At the right of the machine's front frame, a painted steel base beam sticks out past the table above it. People who reach for the valves there put a foot on it. Please design a plate that protects the beam's top.

The beam is a tube 175 mm wide with a 5 mm wall, which may be tapped. Its top is 125 mm above the floor. Take the beam's outer edge and its front end as datums. The top is flat from 7.5 mm inside the outer edge. A post beside the front end has its face 118 mm from that edge. A second post stands across the way, 615 mm behind the front end. Both posts are tubes with a 4 mm wall, fillet-welded to the beam.

Allow for one person of 100 kg on one foot, about 1 kN. The site is a research fab, so nothing should flake off. We build ten machines a year with one plate each.

Shoes would wear through any paint, so the plate is bare stainless steel 304. It is a flat outline, which a laser cuts without tooling at ten a year.

It lies fully on the beam, so the 1 kN passes straight through and does not bend it. A thickness of 3 mm is enough for a wear surface and adds little to the step.

The plate is 103 mm wide and lies between 9 and 112 mm from the beam's outer edge. That keeps it on the flat of the tube and 6 mm from the front post's face. The weld at the post's foot has a leg of about 4 mm, which leaves about 2 mm; a plate 106 mm wide would come within 3 mm of the post, and its edge would lie on the weld by about 1 mm. The plate is 600 mm long, from 3 to 603 mm behind the front end, which leaves 12 mm to the second post.

Two slots of 9 x 90 mm, lying along the beam, take M8 screws into the beam's wall. Their middles are 140 and 440 mm from the front end. The corners are rounded to 3 mm.

A shoe could slip on a smooth top, so the plate is cut from 304 sheet with a raised tread pattern, 3 mm thick without the pattern, which is ground off along the slots where the screw heads sit. The heads stand in the middle of the tread, and cap heads would be 8 mm high and could trip a foot. The screws therefore have button heads, which are 4.4 mm high and rounded.

The part in FreeCAD (millimetres):

```python
"""Tread plate.

x = 0 is the line of the screws, 65 mm inside the beam's outer edge, which lies toward +x.
y = 0 is the beam's front end, and z = 0 its top.
The sheet's raised tread pattern stands on the upper face, and is not drawn.
"""

import FreeCAD as App
import Part
from FreeCAD import Vector

CLEAR = {3: 3.4, 4: 4.5, 5: 5.5, 6: 6.6, 8: 9, 10: 11, 12: 13.5}
BEAM_CAP = 3
TREAD_W, TREAD_LENGTH, TREAD_T, TREAD_SCREW_Y = 103, 600, 3, (140, 440)
TREAD_OFFSET, TREAD_SLOT = 4.5, 90  # the offset keeps the plate off the weld at the front post's foot


def slot(w, h, t, x, y):
    r = w / 2
    s = h / 2 - r
    a, b = Vector(x + r, y - s, 0), Vector(x + r, y + s, 0)
    c, d = Vector(x - r, y + s, 0), Vector(x - r, y - s, 0)
    wire = Part.Wire([
        Part.LineSegment(a, b).toShape(),
        Part.Arc(b, Vector(x, y + h / 2, 0), c).toShape(),
        Part.LineSegment(c, d).toShape(),
        Part.Arc(d, Vector(x, y - h / 2, 0), a).toShape(),
    ])
    return Part.Face(wire).extrude(Vector(0, 0, t))


part = Part.makeBox(TREAD_W, TREAD_LENGTH, TREAD_T, Vector(TREAD_OFFSET - TREAD_W / 2, BEAM_CAP, 0))
corners = [e for e in part.Edges if e.BoundBox.ZLength > TREAD_T / 2]
part = part.makeFillet(3, corners)
part = part.cut([slot(CLEAR[8], TREAD_SLOT, TREAD_T, 0, y) for y in TREAD_SCREW_Y])

result = part
Part.show(result)
```
